- The load surface of a low four-legged shelf that a vehicle drives under, lifts and carries.
- Datum: the shelf's centre, on the top's underside.
- Load: 200 kg in two crates, covering 600 x 800 mm, slid on by hand from any side.
- Legs: 40 mm square steel tube with 4 mm corner radii, centred at (±375, ±400).
- Standing: only the legs carry it. The vehicle passes beneath with 23 mm to spare under an unbent top.
- Lifted: it rests on rubber pads between radii of 150 and 262 mm.
- Room: 900 mm wide and 1,000 mm long.
- Indoor use, knocks from crates.
- Yearly need: 200.

Sag decides the thickness, because the vehicle has only 23 mm to pass beneath. A plate on four corners sags about 0.0256 q a⁴ / D. For 5 mm steel under 200 kg and its own 26 kg that is 13 mm, and 10 mm stays free. A 4 mm plate would sag about 24 mm, more than the gap.

The top is one flat sheet of S235, 790 x 840 mm, cut by laser. It ends flush with the legs' outer faces and has their 4 mm corner radius, so nothing sticks out to catch a crate or a sleeve. It has no rim, so crates slide on from any side, and no holes, since the legs are welded on underneath.

Its cut edges are broken by 0.3 mm for the hands that load it.

The model, in CadQuery:

```python
"""Shelf top."""

import cadquery as cq

EDGE_BREAK = 0.3
SHELF_W = 790
SHELF_L = 840
SHELF_T = 5
LEG_R = 4

result = (
    cq.Workplane("XY")
    .box(SHELF_W, SHELF_L, SHELF_T, centered=(True, True, False))
    .edges("|Z")
    .fillet(LEG_R)
    .faces("<Z or >Z")
    .edges()
    .chamfer(EDGE_BREAK)
)
```
